- Nose cone for the underside of a toy's propeller. It covers the hub's end and gives it a smooth, blunt tip.
- Datum: the foot of the propeller's hub, which is 3.2 mm across and 8.6 mm above the floor.
- Fits on a spigot 2.4 mm across and 2.2 mm long that points down from there. A ring on it, 0.05 mm high, stands 1.4 mm below the datum.
- Spins with the propeller at up to 29,000 rpm, so it must run true and stay on.
- The floor is close: keep at least 4 mm free under the tip.
- Goes on last, by hand press, with no adhesive.
- Quantity: 400,000 a year.

Staying on without adhesive is the whole task. The bore is 2.31 mm on a 2.4 mm spigot, a press fit all round that also centres the cone. A groove 1.4 mm from the mouth takes the spigot's ring, so the cone clicks home and is still held there when the plastic relaxes.

PP suits this: it stretches over the ring, and the shallow groove can be pushed off the core without a slide. The piece is injection moulded.

Outside it is 4 mm across and 3.6 mm long, which leaves 5 mm to the floor. The side wall is about 0.8 mm thick and the tip 1.1 mm. The bore is 2.5 mm deep, 0.3 mm more than the spigot, so the rim closes on the hub before the spigot bottoms. A 1.2 mm radius blunts the tip, and a flared mouth starts the spigot straight.

The model, in OpenSCAD:

```openscad
// Spinner, drawn upside down: z = 0 is the foot of the propeller's hub, and z runs from there to the tip, which points down in use.

$fn = 96;
eps = 0.01;

HUB_FOOT = 8.6;
SPINNER_D = 4;
SPINNER_Z = 5;
SPIGOT_L = 2.2;
SPINNER_BORE = 2.31;
RING_H = 0.05;  // over a ring on the spigot, this far below the hub's foot
RING_AT = 1.4;

draft = 2;
tip_z = HUB_FOOT - SPINNER_Z;
tip_fillet = 1.2;
arc_steps = 24;

// The radius of the drafted wall, SPINNER_D across at z = -0.3
function wall_r(z) = SPINNER_D / 2 - (z + 0.3) * tan(draft);

module spinner_form() {
    fillet_z = tip_z - tip_fillet;
    fillet_x = wall_r(fillet_z) - tip_fillet / cos(draft);

    rotate_extrude()
        polygon([
            [0, 0],
            [wall_r(0), 0],
            for (i = [0 : arc_steps])
                let (a = draft + (90 - draft) * i / arc_steps)
                    [fillet_x + tip_fillet * cos(a), fillet_z + tip_fillet * sin(a)],
            [0, tip_z]
        ]);
}

module spinner_room() {
    bore = SPINNER_BORE / 2;
    depth = SPIGOT_L + 0.3;

    rotate_extrude()
        polygon([
            [0, -0.2],
            [bore + 0.3, -0.2],
            [bore, 0.25],
            // groove for the ring
            [bore, RING_AT - 0.2],
            [bore + RING_H, RING_AT - 0.05],
            [bore + RING_H, RING_AT + 0.1],
            [bore, RING_AT + 0.45],
            [bore, depth],
            [0, depth]
        ]);
}

difference() {
    spinner_form();
    spinner_room();
}
```
